Three motor leads run side by side along the flat top of a drone's arm, and need covering against propeller wash and knocks. Each lead is 1.8 mm thick; they lie 1.85 mm apart, with their centres 1.1 mm above the arm.

The arm is 10.8 mm wide there and has slots down its middle, 4.5 mm wide, so only its two margins offer a surface. Measured from the motor shaft, the spinning motor reaches out to 14.3 mm and the body plate on top of the arm, whose edge crosses it aslant, begins at 98 mm near one edge of the arm and 107 mm near the other. The leads enter at one end and leave at the other. The cover has to come off by hand when a motor is changed, and no holes may be added to the arm. We need 1,200 a year.

The same section is wanted along the whole run, so this is an extruded PVC channel cut to length: 76.5 mm each, about 92 m a year. It starts 18.5 mm from the shaft, 4 mm clear of the motor, and stops at 95 mm, nearly 3 mm before the body plate at the nearer corner.

Three leads take 5.5 mm of width and reach 2.0 mm high. The inside is 7.6 mm wide at the foot, narrows to 6 mm, and is 2.2 mm high, so they lie flat without being pinched. The sides slope, and the foot is 9.8 mm wide, just inside the arm's edges.

Double-sided tape under the two side walls holds it, and peels off for a motor change. Each wall gives the tape only 1.1 mm of width, so its hold needs a test. A 0.3 mm ridge runs along each shoulder.

CAD program (build123d, mm):

```python
"""Rear wire cover. z = 0 is the arm's top; x = 0 is the motor end, 18.5 from the shaft, and the cover runs to -x, towards the body."""

from build123d import *

COVER_BASE, COVER_TOP, COVER_H, COVER_WALL, COVER_RIDGE = 4.9, 3.6, 3.2, 1, 0.3
REAR_COVER = (18.5, 76.5)
COVER_HALF = [(2, COVER_H), (2.4, COVER_H + COVER_RIDGE), (COVER_TOP - 0.4, COVER_H + COVER_RIDGE), (COVER_TOP + 0.3, COVER_H - 0.3), (COVER_BASE, 0),
              (COVER_BASE - 1.1 * COVER_WALL, 0), (COVER_TOP - 0.6 * COVER_WALL, COVER_H - COVER_WALL)]
COVER_SECTION = COVER_HALF + [(-y, z) for y, z in reversed(COVER_HALF)]
length = REAR_COVER[1]

with BuildPart() as piece:
    with BuildSketch(Plane.YZ):
        Polygon(*COVER_SECTION, align=None)
    extrude(amount=-length)

result = piece.part
```
